Inside a small spray nozzle, this part must set the liquid spinning so that it leaves as a hollow cone.

Measure backwards from the seat in the nozzle tip.
- The seat is a flat recess, 7.1 mm across and 0.5 mm deep. In its middle a 5 mm wide funnel leads to a 3 mm orifice.
- Behind the tip, the chamber round the part is 8.5 mm across.
- A coil spring, 5.5 mm outside and 4.7 mm inside, presses the part onto the seat. Its ends lie at 4 mm and 11.4 mm.
- The spring also shuts a valve ball, whose front is then at 10.26 mm. The ball may lift 2 mm and must be stopped there.
- Flow: 3 L/min of water-based liquid at 3 bar.
- It must lift out for cleaning once the tip is off.

Yearly need: 200.

The liquid arrives round the outside and must enter the middle at a tangent. I make a 7 mm disc, 4 mm thick, with a 5 mm swirl chamber sunk 2.5 mm into its front face. Three slots, 1.5 mm wide and 2.5 mm deep, meet the chamber off-centre by 1.7 mm. Together they pass 11.25 mm², so 50 cm³/s enters at 4.4 m/s. Flutes through the disc's edge feed them from behind.

The tip's flat seat closes the front of the slots, so no cover is needed, and the chamber opens into the funnel. The spring alone holds the core, which lifts out for cleaning.

At the back a 4.4 mm stem guides the spring. It ends 8.25 mm behind the seat and so stops the ball after 2 mm.

Brass C360 resists water and cuts cleanly at this size. The blank is turned, then held by its stem while chamber, slots and flutes are milled.

The part in FreeCAD (millimetres):

```python
"""Swirl core. Flutes and slots feed the swirl chamber in its face, which the spring presses on the tip; its stem guides the spring and stops the ball.
z = 0 is the back of the disc; the tip's seat lies at z = 4, and backwards from it is toward -z."""

import FreeCAD as App
import Part
from FreeCAD import Vector

CORE_D, CORE_L, CORE_STEM, SWIRL_D, SWIRL_SLOTS, SWIRL_SLOT, SWIRL_OFFSET, FLUTE_AT = 7, 4, (4.4, 4.25), 5, 3, (1.5, 2.5), 1.7, 3

wide, deep = SWIRL_SLOT
left, right = SWIRL_OFFSET - wide / 2, SWIRL_OFFSET + wide / 2

disc = Part.makeCylinder(CORE_D / 2, CORE_L)
stem = Part.makeCylinder(CORE_STEM[0] / 2, CORE_STEM[1], Vector(0, 0, -CORE_STEM[1]))
end = [e for e in stem.Edges if abs(e.CenterOfMass.z + CORE_STEM[1]) < 0.001]
stem = stem.makeChamfer(0.3, end)
core = disc.fuse(stem).removeSplitter()

chamber = Part.makeCylinder(SWIRL_D / 2, deep, Vector(0, 0, CORE_L - deep))
slot = Part.makeBox(wide, CORE_D, deep, Vector(left, 0, CORE_L - deep))

# The flute has a round bottom and runs out through the rim of the disc
out = FLUTE_AT + 2 * wide
flute_end = Part.Arc(Vector(left, FLUTE_AT, 0), Vector(SWIRL_OFFSET, FLUTE_AT - wide / 2, 0), Vector(right, FLUTE_AT, 0)).toShape()
flute_sides = Part.makePolygon([Vector(right, FLUTE_AT, 0), Vector(right, out, 0), Vector(left, out, 0), Vector(left, FLUTE_AT, 0)])
flute = Part.Face(Part.Wire([flute_end] + flute_sides.Edges)).extrude(Vector(0, 0, CORE_L))

angles = [i * 360 / SWIRL_SLOTS for i in range(SWIRL_SLOTS)]
slots = [slot.rotated(Vector(0, 0, 0), Vector(0, 0, 1), a) for a in angles]
flutes = [flute.rotated(Vector(0, 0, 0), Vector(0, 0, 1), a) for a in angles]

core = core.cut(chamber.multiFuse(slots).removeSplitter())
for f in flutes:
    core = core.cut(f)

result = core.removeSplitter()
Part.show(result)
```
